- Holds a generator set's side door shut. It rides on the latch's spring bolt and catches behind a fixed striker when the door is pushed to.
- Datum: the bolt's tail end and its mounting face. The bolt is 62 mm long and 16 mm wide, with M5 threads at 10 and 40 mm.
- Door shut, the striker's edge is at 73 mm. The striker is 5 mm thick and 40 mm high, and its rear face is level with the mounting face.
- The door swings outward on a hinge, whose axis is 670 mm from the striker's edge and 59 mm outward of the mounting face.
- The bolt draws back 13.5 mm against its spring. A hold of about 11 mm behind the striker is wanted.
- The door's rubber seal must be squeezed by 2 mm. The pawl has to draw the door in that far, and a pull on the door must not push the bolt back.
- Load: 70 N from the seal, plus 500 N assumed for someone tugging at the locked door.
- Rain, and sliding wear at every closing.
- 1,200 a year.

Everything that slides lies in one outline, so the pawl is laser cut from 12 mm S235 with its slopes already on it. Two 5.5 mm holes are drilled through its 16 mm depth for the M5 screws. Tumbling takes off the burrs, and zinc keeps off rust.

It is 84 mm long and reaches 11 mm behind the striker; the bolt's 13.5 mm of travel frees it with 2.5 mm to spare, of which the door's swing leaves 1.7 mm.

A bevel faces the striker as the door closes; it runs 15 mm along the pawl and is 12 mm deep. With the door shut it starts 4 mm short of the striker's edge, but the door comes in on an arc. Where the two meet, the pawl's front is 75 mm inward of the hinge's axis when shut and the striker's near face 54 mm, so the pawl stands (75² - 54²) / (2 x 670) = 2 mm further out than when shut.

The bevel therefore starts 2 mm short of the edge where they meet, and the edge pushes the pawl aside. A bevel at 45°, only 12 mm long, would start 1 mm past the edge there: the pawl's flat front would catch the striker, and the door would shut only with the bolt drawn back by hand.

On the holding face a 20° ramp rises 2.5 mm, enough for the seal's 2 mm. Behind it the face is flat, and about 4 mm of that flat rests on the striker, so a pull on the door has no slope to act on.

At the front screw hole 570 N x 37 mm on 277 mm³ gives 76 MPa.

The model, in FreeCAD:

```python
"""Latch pawl. x = 0 lies 52 mm from the bolt's tail end, toward the striker; y = 0 is the mounting face."""

import math

import FreeCAD as App
import Part
from FreeCAD import Vector

CLEARANCE = {3: 3.4, 4: 4.5, 5: 5.5, 6: 6.6, 8: 9, 10: 11, 12: 13.5, 16: 17.5}  # ISO 273, medium
LIP = 22
SIDE_LATCH_W, SIDE_LATCH_INSET = 160, 110  # flange; centre from the opening's edge
LATCH_PIVOT = 25
BOLT_X = (-52, 10)
STRIKER_REACH = 12
PAWL_H = 16
PAWL_T = 12
PAWL_BITE = 11
PAWL_SCREW = 5
PAWL_SCREW_X = (-42, -12)
PAWL_BEVEL_L = 15  # along the pawl: the door's arc brings it 2 further out where it meets the striker
PAWL_BEVEL, PAWL_RAMP, PAWL_RAMP_ANGLE = 12, 2.5, 20


def latch_pivot(width):
    return width / 2 - LATCH_PIVOT


def pawl_blank(width, inset):
    """Its bevel rides over the striker as the door is pushed shut, and its ramp draws the door onto the seal"""
    heel, tip = BOLT_X[0], inset - LIP - STRIKER_REACH + PAWL_BITE - latch_pivot(width)
    ramp = PAWL_RAMP / math.tan(math.radians(PAWL_RAMP_ANGLE))
    corners = [
        (heel, 0),
        (tip - ramp, 0),
        (tip, PAWL_RAMP),
        (tip, PAWL_H - PAWL_BEVEL),
        (tip - PAWL_BEVEL_L, PAWL_H),
        (heel, PAWL_H),
    ]
    points = [Vector(x, y, -PAWL_T / 2) for x, y in corners]
    profile = Part.Face(Part.makePolygon(points + points[:1]))
    return profile.extrude(Vector(0, 0, PAWL_T))


blank = pawl_blank(SIDE_LATCH_W, SIDE_LATCH_INSET)
holes = [
    Part.makeCylinder(CLEARANCE[PAWL_SCREW] / 2, PAWL_H, Vector(x, 0, 0), Vector(0, 1, 0))
    for x in PAWL_SCREW_X
]

result = blank.cut(holes)
Part.show(result)
```
